Carry a ring magnet on the end of a motor shaft, at 3,200 rpm and up to 0.36 N m. The datum is the front face of the bearing on that shaft, and sizes run forward.

- Bearing: only its inner ring, 12.5 mm across, may be touched. A fixed lip with a 17 mm opening surrounds the shaft up to 2 mm.
- Shaft: 7.99 mm up to 9 mm, then an M6 stud. A parallel key, 2 x 2 x 6 mm, drives the part. Washer and lock nut clamp it at 9.5 mm.
- Magnet: brittle ferrite, 54 mm outside, 39.5 mm bore, from 30 to 52 mm. Its bore must stay open, since a fixed cup stands inside it with as little as 0.6 mm of air.
- Around it: a fixed rib 30.3 mm from the axis, and screw heads 27 mm out that reach 5.6 mm.

The nut is tightened from the front, and the part must be held from there too. Make 20,000 a year.

The shape is a bowl on a small hub. At 20,000 a year it is die cast in A380, then turned and broached where it fits shaft, key and magnet.

The hub is 12.4 mm across, so it touches only the bearing's inner ring and clears the 17 mm lip. It is 9.5 mm long, 0.5 mm more than the shaft's plain end, so the nut clamps it firmly. From a 3 mm floor the bowl widens in a cone, well clear of the screw heads.

The magnet's seat is turned to 54.1 mm, 22 mm deep, which leaves 0.05 mm all round for cement. The magnet stands on a ledge about 1.5 mm wide, and a wall surrounds it that thins with the casting's draft from 2.25 mm at the rim to 1.86 mm at the ledge. At 58.6 mm outside, the carrier passes the fixed rib with at least 1 mm to spare.

Two 4 mm holes, 28 mm apart, go through the cone. A pin spanner reaches them through the magnet's bore and holds the carrier while the nut is turned.

CAD program (CadQuery, mm):

```python
"""Magnet carrier."""

from math import radians, tan
import cadquery as cq

WALL, DRAFT, CAST_DRAFT, CORE_DRAFT = 3, 0.6, 1.5, 3
PLAY = 0.1
DRIVE_D = 54
DRIVE_L = 22
DRIVE_AT = 23
CARRIER_R, CARRIER_HUB_R, CARRIER_HUB_L, CARRIER_FLOOR_R, CARRIER_LEDGE = 29.3, 6.2, 9.5, 10, 1.5
SPANNER_HOLE, SPANNER_PITCH = 4, 28  # a pin spanner holds the rotor while its nut is turned
STACK_AT = -39
STACK_L = 38
SEAT_Z = 13
STOCK = 0.5
BEARING_BORE = 8
KEY_W = 2
KEYWAY_DEPTH = 1
FRONT_FRAME_AT = STACK_AT + STACK_L / 2
CARRIER_AT = FRONT_FRAME_AT + SEAT_Z
CARRIER_L = DRIVE_AT + DRIVE_L - CARRIER_AT


def lean(depth, angle=DRAFT):
    """How far a drafted wall leans over its depth."""
    return depth * tan(radians(angle))


def carrier_casting():
    top, ledge, seat_r = CARRIER_L + STOCK, CARRIER_L - DRIVE_L + STOCK, DRIVE_D / 2 - STOCK / 2
    knee, web, inner_r = ledge - 2 * WALL, CARRIER_HUB_L - WALL, DRIVE_D / 2 - CARRIER_LEDGE
    outside = [(CARRIER_HUB_R + lean(web, CAST_DRAFT), web), (CARRIER_FLOOR_R + 1, web), (CARRIER_R - lean(top - knee, 1), knee)]
    inside = [(inner_r - lean(ledge - knee, CORE_DRAFT), knee), (CARRIER_FLOOR_R, CARRIER_HUB_L)]
    core_r = BEARING_BORE / 2 - STOCK
    points = [(core_r - lean(CARRIER_HUB_L, CORE_DRAFT), -STOCK), (CARRIER_HUB_R, -STOCK), *outside, (CARRIER_R, top), (seat_r, top),
              (seat_r - lean(DRIVE_L, CAST_DRAFT), ledge), (inner_r, ledge), *inside, (core_r, CARRIER_HUB_L)]
    # the corners of the web and the knee, inside and outside
    corners = cq.selectors.BoxSelector((CARRIER_HUB_R, web - 1, -1), (CARRIER_R, knee + 1, 1))
    section = cq.Sketch().polygon([*points, points[0]]).vertices(corners).fillet(1.5)
    return cq.Workplane("XZ").placeSketch(section).revolve(360, (0, 0, 0), (0, 1, 0))


def spanner_holes():
    return (
        cq.Workplane("XY", origin=(0, 0, CARRIER_HUB_L - WALL))
        .pushPoints([(0, -SPANNER_PITCH / 2), (0, SPANNER_PITCH / 2)])
        .circle(SPANNER_HOLE / 2)
        .extrude(CARRIER_HUB_L, taper=-CORE_DRAFT)
    )


# the casting is faced to length at both ends
length = cq.Workplane("XY").circle(CARRIER_R + 1).extrude(CARRIER_L)
keyway = cq.Workplane("XY").box(BEARING_BORE / 2 + KEYWAY_DEPTH, KEY_W, CARRIER_HUB_L, centered=(False, True, False))

result = (
    carrier_casting()
    .cut(spanner_holes())
    .intersect(length)
    .faces(">Z")
    .workplane()
    .cboreHole(BEARING_BORE, DRIVE_D + PLAY, DRIVE_L)
    .cut(keyway)
)
```
